Test labs want to mix 50 tubes at once. The tubes stand in a rack that a moving pad carries round a circle of 1.8 mm radius, while a padded lid presses on their caps.

- Tubes: 50 standard 12 x 75 mm; also 1.5 and 2 ml microtubes, and capped tubes 40 to 100 mm long. The shortest must stand proud, so that the lid reaches the caps.
- Every tube tip must follow the circle closely.
- The rack sits in a pocket of the pad, 245 x 132 mm and 10 mm deep, with 3 mm corner radii. It is lifted out by hand and washed.
- The lid's pad covers 300 x 172 mm, on the same centre, and presses with 100 N.
- At 2,500 rpm the samples push sideways with 123 N at the usual 1 kg and 555 N at 4.5 kg.
- Use is at 4 to 40 °C, with spills and 70% ethanol.
- 1,200 a year.

Closed-cell EVA foam is soft on the tubes, does not soak up spills and weighs little: about 86 g here, which adds only 11 N of shake. A block of 245 x 132 x 50 mm is sawn, then the holes are machined. Its square corners squeeze into the pocket's rounded ones.

The 50 holes stand 10 x 5 at a pitch of 23 x 24 mm. Each is 12.7 mm across, with a mouth widened to 13.7 mm to lead the tube in. It ends in the 118° cone of a drill's point, which centres the tip and drives it round. At 31 mm deep, a 40 mm tube stands about 10 mm proud, and 19 mm of foam remains below.

The pocket's short wall drives samples and rack, and takes (123 + 11) / (132 x 10) = 0.10 MPa at 1 kg. At 4.5 kg it would be 0.43 MPa before friction helps, too much for soft foam. The rack will then lag, so heavy loads need a lower speed.

CAD program (FreeCAD, mm):

```python
"""Rack."""

import math

import FreeCAD as App
import Part
from FreeCAD import Vector

POCKET = 10
RACK, RACK_PITCH, RACK_COUNT = (245, 132, 40 + POCKET), (23, 24), (10, 5)
RACK_HOLE, RACK_MOUTH = 12.7, 13.7  # 12x75 hole: one rack for all tubes to 12.4, in place of a tighter one for each size
RACK_DEPTH, RACK_CONE = 31, 118  # the cone centres and drives a tube's tip; even 1.5 ml tubes stand 8 proud

r, mouth, tip = RACK_HOLE / 2, RACK_MOUTH / 2, RACK[2] - RACK_DEPTH
bottom = tip + r / math.tan(math.radians(RACK_CONE / 2))
top = RACK[2] - mouth + r
well = Part.makeCone(0, r, bottom - tip, Vector(0, 0, tip)).multiFuse([
    Part.makeCylinder(r, top - bottom, Vector(0, 0, bottom)),
    Part.makeCone(r, mouth, RACK[2] - top, Vector(0, 0, top)),
])

rack = Part.makeBox(*RACK, Vector(-RACK[0] / 2, -RACK[1] / 2, 0))
wells = [
    well.translated(Vector((i - (RACK_COUNT[0] - 1) / 2) * RACK_PITCH[0], (j - (RACK_COUNT[1] - 1) / 2) * RACK_PITCH[1], 0))
    for i in range(RACK_COUNT[0])
    for j in range(RACK_COUNT[1])
]

result = rack.cut(wells)
Part.show(result)
```
